A robot's forearm turns about its own length on a hollow reducer. This part joins the reducer's fixed case to the elbow housing and closes the grease chamber. Depths run forward from the housing's face.

- Housing: bore 286, 7.4 deep, with an O-ring of 3 mm cord in its corner; sixteen M8 threads on a 302 circle.
- Reducer case: flange 272 across and 24 thick, its front at 49; pilot 230 ahead of that, 26 long, with an O-ring of 3 mm cord in a groove round it; twelve M10 screws on a 251 circle, put in from behind.
- The forearm's flange, 260 across, turns from 82 onward.
- Moment from the forearm about 2.8 kN m at rest, twice that in motion; peak torque 2,150 N m.
- Grease must be filled and vented here.
- Light, as it rides on the arm; 400 a year.

This ring rides at the elbow, so it is aluminium. It is sand cast round one core, and spigot, reducer seat and pilot are then bored in one set-up, which keeps the forearm's axis true.

It is 79 long and stops 3 short of the turning flange. A 276 bore swallows the reducer's flange. Ahead of it a 30 thick wall, bored 230, takes the pilot and the M10 threads, 19 deep.

Sixteen M8 screws run the ring's length, with heads sunk by 12. In motion the forearm's moment adds 4 × 5.6 kN m / (16 × 0.302 m) = 4.6 kN to the worst one, well under its preload.

A 5 mm spigot centres the joint and squeezes the O-ring. Two radial M10 ports fill and vent the chamber. Every other screw hole is widened at the joint, to sink the fixture's screws while that face is machined.

The model, in CadQuery:

```python
"""Reducer ring."""

import math
import cadquery as cq

# z runs forward along the forearm, from the housing's face


def polar(r, angle):
    return r * math.cos(math.radians(angle)), r * math.sin(math.radians(angle))


LEAD_IN = 0.8
DRAFT = 1.5
EDGE_BREAK = 0.5
SLOPE = math.tan(math.radians(DRAFT))
RING_D, RING_LENGTH, RING_WALL, RING_SPIGOT, RING_PLAY, RING_PCD, RING_SCREWS = 326, 79, 30, 286, 0.15, 302, 16
CASE_4_D = 272
CASE_4_PILOT = 230
CASE_4_PCD = 251
RING_HOLE_D, RING_SINK_D, RING_SINK_DEPTH = 9, 14.5, 12
TOOLING_D, TOOLING_DEPTH = 15, 6
TAP_D, TAP_PITCH, TAP_DEPTH = 10, 1.5, 19
GREASE_D, GREASE_DEPTH = 10, 27


def turned(profile):
    """A (radius, height) profile turned about the z axis."""
    return cq.Workplane("XZ").polyline(profile).close().revolve(360, (0, 0, 0), (0, 1, 0))


def around(tool, pcd, count, start=0):
    """Copies of a tool on a pitch circle."""
    return (
        cq.Workplane("XY")
        .polarArray(pcd / 2, start, 360, count)
        .eachpoint(lambda loc: tool.val().moved(loc), useLocalCoordinates=True)
    )


# the casting, with its drafted outside and its spigot
top_r = RING_D / 2 - 1
collar = (
    turned([(0, 0), (top_r + SLOPE * RING_LENGTH, 0), (top_r, RING_LENGTH), (0, RING_LENGTH)])
    .faces(">Z").edges().fillet(3)
    .faces("<Z").edges().chamfer(EDGE_BREAK)
)
spigot = (
    cq.Workplane("XY", origin=(0, 0, -5))
    .circle((RING_SPIGOT - RING_PLAY) / 2)
    .extrude(15)
    .faces("<Z").edges().chamfer(LEAD_IN)
)
collar = collar.union(spigot)

# the stepped bore, with a lead-in on each step
wide, narrow, step = (CASE_4_D + 4) / 2, CASE_4_PILOT / 2, RING_LENGTH - RING_WALL
collar = collar.cut(turned([
    (0, -5.5),
    (wide + LEAD_IN, -5.5),
    (wide + LEAD_IN, -5),
    (wide, -5 + LEAD_IN),
    (wide, step),
    (narrow + LEAD_IN, step),
    (narrow, step + LEAD_IN),
    (narrow, RING_LENGTH + 1),
    (0, RING_LENGTH + 1),
]))

# the ring's screws, with the rims of their counterbores chamfered
collar = (
    collar.copyWorkplane(cq.Workplane("XY", origin=(0, 0, RING_LENGTH)))
    .polarArray(RING_PCD / 2, 0, 360, RING_SCREWS)
    .cboreHole(RING_HOLE_D, RING_SINK_D, RING_SINK_DEPTH)
    .faces(">Z").edges(cq.selectors.RadiusNthSelector(0)).chamfer(EDGE_BREAK)
)

# tapped holes for the case
r, core = TAP_D / 2, (TAP_D - TAP_PITCH) / 2
tap_end = step + TAP_DEPTH
drill_end = tap_end + 2 * TAP_PITCH
tap = turned([
    (0, step - 0.5),
    (r, step - 0.5),
    (r, tap_end),
    (core, tap_end),
    (core, drill_end),
    (0, drill_end + 0.36 * core),
])
collar = collar.cut(around(tap, CASE_4_PCD, 12, 15))

# grease holes
for a in (78.75, -56.25):
    mouth = cq.Plane(origin=(*polar(RING_D / 2 + 1, a), 14), xDir=(0, 0, 1), normal=(*polar(1, a), 0))
    collar = collar.cut(cq.Workplane(mouth).circle(GREASE_D / 2).extrude(-GREASE_DEPTH - 0.5))

# the fixture's screws lie sunk in every other hole while the joint is faced
r = TOOLING_D / 2
tooling = turned([(0, -1), (r, -1), (r, TOOLING_DEPTH), (0, TOOLING_DEPTH + 0.6 * r)])
collar = collar.cut(around(tooling, RING_PCD, RING_SCREWS // 2))

result = collar
```
